A speed controller has to ride on top of each arm of a quadcopter, close to its motor and out of the rain. Please design its housing; we need 480 a year.

Datum is the rotor's axis and the arm's axis, with distances measured inward along the arm.
- The arm is a 30 mm tube. Supply leads rise through a slot in its top, 32 x 15 mm, centred at 124 mm. A drain hole under the tube at 160 mm stays open.
- The motor's side is at 48 mm; its clamp on the tube begins at 38 mm. Between the two, the motor's underside is at least 22 mm above the axis.
- Controller: 48 x 26 x 13 mm, from 58 to 106 mm. Three 3 mm motor leads leave it 30.4 mm above the axis, 7 mm apart.
- A cooling lid lies 33 mm above the axis, on a 1.3 mm thermal pad. Its screws are at 53.5 and 144 mm, 13 mm to either side.

No new holes in the tube, please. The controller must be replaceable.

With no new holes allowed, the housing has to grip the tube. It is a trough on a sleeve with a 30.3 mm bore. At the inner end is a split band 8 mm wide, which one small screw draws tight. A 1 mm gap parts the band from the sleeve, so it can close freely.

Trough, sleeve and band in one piece would need a mould with several slides. At 480 a year I sinter it from PA12, which needs no tool and is tough enough for the band to flex.

The heights follow from the lid. The floor is 19 mm above the axis; controller and pad make 14.3 mm in a depth of 14 mm, so the lid squeezes the pad by 0.3 mm. Sintering can leave the trough 0.3 mm too deep, and then the pad is not pressed at all and cools poorly. So measure from the controller's top to the rim before the lid goes on: if it is more than 1.1 mm, sand the rim down until it is 1 mm. The trough is 36 mm wide with 2 mm walls.

A slot in the floor matches the one in the tube. The motor leads are laid into three notches, open at the top, so the controller lifts out without threading them. Left empty above the leads, the notches don't keep the rain out: 1.1 mm stays open between each lead and the lid, and water running down the motor's side, 0.5 mm away, can enter there. So I have them filled round the leads with neutral-cure silicone, flush with the rim, before the lid goes on; it is cut away when the controller is changed. Four corner posts take the lid's screws.

The model, in CadQuery:

```python
"""Controller case. A trough on a sleeve, with a split band at its inner end."""

import cadquery as cq

TUBE_D = 30
M2_CLEAR = 2.4
PILOT_22 = 1.7
POD_X0 = -38
CASE_X0, CASE_X1, CASE_W, CASE_Z0, CASE_Z1, CASE_WALL = -149, -48.5, 36, 17, 33, 2
BAND_X, BAND_W, BAND_D, BAND_SCREW_Y, CASE_SLEEVE_D = -143, 8, 36, 20.5, 33
LID_SCREWS = [(x, y) for x in (-144, -53.5) for y in (-13, 13)]
WAY_X, WAY_L, WAY_W = -124, 32, 15  # the leads rise from the tube here
PHASE_YS = (-7, 0, 7)
PHASE_Z = 30.4
PHASE_D = 3
CASE_FLOOR_Z = CASE_Z0 + CASE_WALL


def rod(d, x0, x1):
    return cq.Workplane("YZ", origin=(x0, 0, 0)).circle(d / 2).extrude(x1 - x0)


def slab(x0, x1, y0, y1, z0, z1):
    return cq.Workplane("XY", origin=(x0, y0, z0)).box(x1 - x0, y1 - y0, z1 - z0, centered=False)


half, end = CASE_W / 2, POD_X0 - 0.3
case = (
    cq.Workplane("YZ", origin=(CASE_X0, 0, 0))
    .polyline([(-11, 9), (11, 9), (half, CASE_Z0), (half, CASE_Z1), (-half, CASE_Z1), (-half, CASE_Z0)])
    .close()
    .extrude(CASE_X1 - CASE_X0)
    .union(slab(CASE_X1, end, -11, 11, 9, CASE_Z0 + 2))
    .union(rod(CASE_SLEEVE_D, BAND_X + BAND_W / 2 + 1, end))
    .union(rod(BAND_D, BAND_X - BAND_W / 2, BAND_X + BAND_W / 2))
    .union(slab(BAND_X - BAND_W / 2, BAND_X + BAND_W / 2, 12, BAND_SCREW_Y + 3, 0, CASE_Z0))
    .cut(rod(TUBE_D + 0.3, CASE_X0, end))
    .cut(slab(BAND_X - BAND_W, BAND_X + BAND_W / 2 + 0.5, 0, CASE_W, 3.1, 5.1))
)

posts = (
    cq.Workplane("XY", origin=(0, 0, CASE_FLOOR_Z))
    .pushPoints(LID_SCREWS)
    .rect(6.5, 6.5)
    .extrude(CASE_Z1)
)
pocket = (
    cq.Workplane("XY", origin=((CASE_X0 + CASE_X1) / 2, 0, CASE_FLOOR_Z))
    .rect(CASE_X1 - CASE_X0 - 2 * CASE_WALL, CASE_W - 2 * CASE_WALL)
    .extrude(CASE_Z1)
    .cut(posts)
)
way = cq.Workplane("XY", origin=(WAY_X, 0, 0)).slot2D(WAY_L, WAY_W).extrude(CASE_Z1)
# the phase leads are laid into these notches, which are then filled flush with silicone
notches = (
    cq.Workplane("YZ", origin=(CASE_X1, 0, 0))
    .pushPoints([(y, CASE_Z1) for y in PHASE_YS])
    .slot2D(2 * (CASE_Z1 - PHASE_Z) + PHASE_D + 0.2, PHASE_D + 0.2, 90)
    .extrude(-CASE_WALL)
)
lid_holes = (
    cq.Workplane("XY", origin=(0, 0, CASE_Z1))
    .pushPoints(LID_SCREWS)
    .circle(PILOT_22 / 2)
    .extrude(-9)
)
band_clear = cq.Workplane("XY", origin=(BAND_X, BAND_SCREW_Y, 0)).circle(M2_CLEAR / 2).extrude(4)
band_pilot = cq.Workplane("XY", origin=(BAND_X, BAND_SCREW_Y, 4)).circle(PILOT_22 / 2).extrude(9)

result = (
    case.cut(pocket)
    .cut(way)
    .cut(notches)
    .cut(lid_holes)
    .cut(band_clear)
    .cut(band_pilot)
)
```
